A fairing is wanted behind the propeller of a small thruster, to smooth the flow off the hub. It turns with the rotor at 2,000 r/min. The datum is the hub's rear face, 52 mm across, and distances run tailward.
- Rotor inside: 46.95 mm diameter to 10 mm, tapering to 38 mm at 28 mm, where it has a flat end.
- On that end stands a boss, 20 mm across, to 32.5 mm. Washers of 18 mm diameter lie behind it, under nuts that must stay within reach of a spanner.
- The flat end has three M3 threads, 4 mm deep, at 15 mm radius. Midway between them are three 3 mm outlets for bearing water, which must stay open.
- It carries no thrust, only flow, handling and knocks.
- Seawater, with stainless steel on all sides. 350 a year.

With no load to speak of, weight and corrosion decide. Acetal is light, takes up little water and can't start a galvanic cell with the steel. At a few hundred a year I turn it from rod and drill it, with no mould to pay for.

It starts at 54 mm, just over the hub, and narrows to 39.5 mm over 34 mm, with a rounded end. The inside follows the rotor with a small gap, which leaves about 1.6 mm of wall where the rotor begins to taper.

A 6 mm floor rests on the rotor's flat end. Three M3 × 6 screws sit in counterbores 6.5 mm wide and 3.5 mm deep, so 3.5 mm of thread engages and no head disturbs the flow. Three 3 mm holes between them carry the bearing water out. The central hole is 20.2 mm, which clears the boss and leaves the washers open from behind.

The model, in build123d:

```python
"""Tail cone."""

import math
from build123d import *

NOSE_AT = 36
DOME_L = 24
TUBE_L = 135
BULKHEAD_L = 12.5
COLLAR_L = 23
RING_L, RING_GAP = 11, 1  # bright ring of the rotor shell, and its running gap to the collar
HUB_L = 19
CONE_D, CONE_STRAIGHT, CONE_END_D, CONE_END_R, CONE_L = 54, 3, 39.5, 3, 34
TUBE_AT = NOSE_AT + DOME_L
BULKHEAD_AT = TUBE_AT + TUBE_L
COLLAR_AT = BULKHEAD_AT + BULKHEAD_L
HUB_AT = COLLAR_AT + COLLAR_L + RING_GAP + RING_L
CONE_AT = HUB_AT + HUB_L
LEAD_IN = 0.3
ROOM = 0.2  # between faces that must not touch
M2 = 2
M2_5 = 2.5
M3 = 3
CLEARANCE = {M2: 2.2, M2_5: 2.7, M3: 3.4}  # ISO 273
COUPLING_L = 45
IRON_L = 47
LINER_FLANGE_L = 9
SHELL_NOSE_L = 16
SHELL_FLOOR_T = 4
SHELL_END_D = 38
SHELL_BOSS_D = 20
HUB_BORE = 47
CONE_SCREWS = 3
CONE_SCREW_R = 15
CONE_SCREW_SINK = 3.5
CONE_SCREW_BORE = 6.5
FLUSH_HOLE_D, FLUSH_R, FLUSH_ANGLE = 3, 15, 60  # water leaves the bushes between the cone's screws
SHELL_AT = HUB_AT - RING_L - SHELL_NOSE_L
COUPLING_AT = SHELL_AT + LINER_FLANGE_L
COUPLING_END_AT, IRON_END_AT = COUPLING_AT + COUPLING_L, COUPLING_AT + IRON_L
THRUST_FLANGE_T = 3
THRUST_COLLAR_T = 1.5
CAN_END_WALL = 6.5
CAN_NOSE_L = 1.5
CAN_FLOOR_AT = COUPLING_END_AT + 3.5
CAN_NOSE_AT = CAN_FLOOR_AT + CAN_END_WALL + CAN_NOSE_L
REAR_BUSH_AT = CAN_NOSE_AT + THRUST_COLLAR_T
SHELL_FLOOR_AT = REAR_BUSH_AT + THRUST_FLANGE_T
SHELL_END_AT = SHELL_FLOOR_AT + SHELL_FLOOR_T


def C(size=LEAD_IN):
    """A chamfer on a corner of a section."""
    return chamfer, size


def R(size):
    """A radius on a corner of a section."""
    return fillet, size


def corner_near(sketch, x, y):
    return min(sketch.vertices(), key=lambda v: math.hypot(v.X - x, v.Y - y))


def section(*corners):
    """The half section of a turned piece. Each corner is (diameter, z), with C() or R() if it is broken."""
    with BuildSketch(Plane.XZ) as half:
        Polygon(*[(d / 2, z) for d, z, *_ in corners], align=None)
        for d, z, *broken in corners:
            for operation, size in broken:
                operation(corner_near(half, d / 2, z), size)
    return half.sketch


taper, floor = IRON_END_AT - CONE_AT, SHELL_END_AT - CONE_AT
with BuildPart() as cone:
    body = section(
        (HUB_BORE + ROOM, 0, C()), (CONE_D, 0, C()), (CONE_D, CONE_STRAIGHT, R(10)), (CONE_END_D, CONE_L, R(CONE_END_R)),
        (SHELL_BOSS_D + ROOM, CONE_L, C()), (SHELL_BOSS_D + ROOM, floor, C()), (SHELL_END_D + 2 * ROOM, floor), (HUB_BORE + ROOM, taper + 2 * ROOM))
    revolve(body, Axis.Z)
    with Locations((0, 0, CONE_L)):
        with PolarLocations(CONE_SCREW_R, CONE_SCREWS):
            CounterBoreHole(CLEARANCE[M3] / 2, CONE_SCREW_BORE / 2, CONE_SCREW_SINK, CONE_L - floor)
        with PolarLocations(FLUSH_R, CONE_SCREWS, FLUSH_ANGLE):
            Hole(FLUSH_HOLE_D / 2, CONE_L - floor)

result = cone.part
```
